- Carries two strap clamps at one end of a switch box that hangs on overhead busway.
- Datums: the end wall's outer face, the box's centre line, the seating face on the busway.
- Clamp screws: M5 with 11 mm washers, turned from the front, 11 mm out from the wall and 92 mm each side of the centre line.
- Each screw draws up a hook. The hook's heel bears from behind, 4 mm in front of the seating face and 14 mm nearer the centre line than the screw. A tongue on it, 6 mm (outwards) x 3 mm and 5 mm high, must keep the hook from turning.
- Load per clamp at 2 N m: screw 2,000 N toward the busway, heel 1,330 N away from it.
- The wall has M4 threads at 0 and 92 mm each side, 19 mm in front of the seating face.
- Room: 18 mm out from the wall, 240 mm along it.
- 6,000 a year, indoors.

Two clamps on one wall can share a single angle, 228 mm long, laser cut and folded once. At 6,000 a year that needs no die. One flange lies on the wall. The other stands 18 mm out and takes the screws and heels.

The outer wall screws stand in line with the clamp screws, so the load has a short way into the wall. A clamp screw's 9.5 mm head still passes the wall screw's head by about 1 mm.

Slots of 6.5 x 4 mm take the hooks' tongues, so a hook cannot turn with its screw.

The sheet is 2 mm S355, zinc plated. The screw's 2,000 N acts 7 mm from the bend, which is 14,000 N mm. At yield the sheet carries 355 x 2² / 6 = 237 N mm per mm, so 59 mm of length would have to share it, less what the heel's push relieves. The flange runs only 22 mm past the screw, so I expect it to bed in on first tightening. That is to be tested.

The model, in build123d:

```python
"""Clamp housing. x runs out from the end wall, z to the front from the flange's back, 4 mm in front of the seating face.
HOUSING_Z and the heights in HOUSING_SCREWS are counted from 25 mm behind the seating face."""

from math import radians, tan
from build123d import *

PLATE = 2
M4_CLEAR = 4.5
M5_CLEAR = 5.5
BOX_L = 280
END_X = BOX_L / 2 + PLATE
HOUSING_Z, HOUSING_L, HOUSING_OUT, HOOK_T = 29, 228, 18, 3
CLAMP_X = 153
CLAMP_Y = 92
HEEL = 14
TONGUE = (6, 5)
HOUSING_SCREWS = [(y, 44) for y in (-CLAMP_Y, 0, CLAMP_Y)]


def bent(points, t, r=None):
    """Section of sheet t thick along a centre line; r is the inner radius, or one for each bend."""
    radii = r if isinstance(r, list) else [r or t] * (len(points) - 2)
    with BuildSketch() as section:
        with BuildLine():
            at = points[0]
            for a, corner, b, r in zip(points, map(Vector, points[1:]), points[2:], radii):
                before, after = (corner - a).normalized(), -(corner - b).normalized()
                setback = (r + t / 2) * tan(radians(before.get_angle(after)) / 2)
                Line(at, corner - before * setback)
                at = TangentArc(corner - before * setback, corner + after * setback, tangent=before) @ 1
            Line(at, points[-1])
        trace(line_width=t)
    return section.sketch


with BuildPart() as p:
    with BuildSketch(Plane.XZ):
        add(bent([(PLATE / 2, 23), (PLATE / 2, PLATE / 2), (HOUSING_OUT, PLATE / 2)], PLATE))
    extrude(amount=HOUSING_L / 2, both=True)
    with BuildSketch():
        with Locations((CLAMP_X - END_X, 0)):
            with GridLocations(0, 2 * CLAMP_Y, 1, 2):
                Circle(M5_CLEAR / 2)
            with GridLocations(0, 2 * (CLAMP_Y - HEEL), 1, 2):
                Rectangle(TONGUE[0] + 0.5, HOOK_T + 1)
    extrude(amount=PLATE, mode=Mode.SUBTRACT)
    with BuildSketch(Plane.YZ):
        with Locations(*[(y, z - HOUSING_Z) for y, z in HOUSING_SCREWS]):
            Circle(M4_CLEAR / 2)
    extrude(amount=PLATE, mode=Mode.SUBTRACT)

result = p.part
```
